An upright pin on which a cart's front wheel steers, about 43 degrees to one side and 33 to the other. Measured from its mid height, two fixed steel lugs reach from 50 to 70 mm above and below, each with a 20 mm hole and a sideways M8 thread at mid thickness. Between them swings a knuckle with two 20 mm bronze bushes, centred 40 mm above and below; a wheel spindle inside the knuckle leaves a 21 mm passage. The bushes press on the pin with up to 12 kN each, in opposite directions. It must go in from above, must not turn in the lugs, and sees road dirt and water. The maker needs 120 a year.

Because the pin has to drop through both lugs, both bushes and the spindle, it has one diameter over its whole length: 19.96 mm, which slides in a 20 mm hole. A head would save one clip, but a plain bar is simpler to turn and can go in either way up.

Bending is worst at the bushes. The lugs' centres are 120 mm apart, so each lug holds 12 kN × 80 / 120 = 8 kN, and 8 kN × 20 mm = 160 N m. On 785 mm³ that is 204 MPa. 42CrMo4 carries this well and gives the bronze a hard surface to run on.

A groove for a standard 20 mm circlip lies at each end, 140.6 mm apart inside, which leaves 0.6 mm over the lugs' 140. The pin is 150 mm long, with 1 mm chamfers to lead it through the bushes. Set screws in the lugs' threads bear on its plain surface and keep it from turning, so the wear stays in the bushes. Blackening alone would not keep it from rusting: it is a thin oxide that only holds oil, and road water soon gets through. Before the pin is made, its finish must change to nitrocarburising with post-oxidation, which is also black, resists rust far better and adds only about 0.01 mm to the diameter, so that the pin still slides in.

The model, in CadQuery:

```python
"""Kingpin. A pin along z, centred, with a circlip's groove at each end of its grip."""

import cadquery as cq

CIRCLIP = {16: (15.2, 1), 20: (19, 1.2), 25: (23.9, 1.2)}  # DIN 471: groove, thickness
PLAY = 0.04  # comes off a pilot or a pin that slides in
WELD_PLAY = 0.6  # end play that the circlips leave over the two welded lugs
BEAM_H = 100
KINGPIN_D = 20
KINGPIN_LUG_T = 20

KINGPIN_GRIP = BEAM_H + 2 * KINGPIN_LUG_T + WELD_PLAY
d = KINGPIN_D
grip = KINGPIN_GRIP

(groove, thick), end = CIRCLIP[d], grip / 2 + CIRCLIP[d][1] + 0.1 * d + 1.5
pin = cq.Workplane("XY").circle((d - PLAY) / 2).extrude(end, both=True).faces("|Z").edges().chamfer(1)

ring = cq.Workplane("XY").workplane(offset=grip / 2).circle(d).circle(groove / 2).extrude(thick + 0.1)
pin = pin.cut(ring).cut(ring.mirror("XY"))

result = pin
```
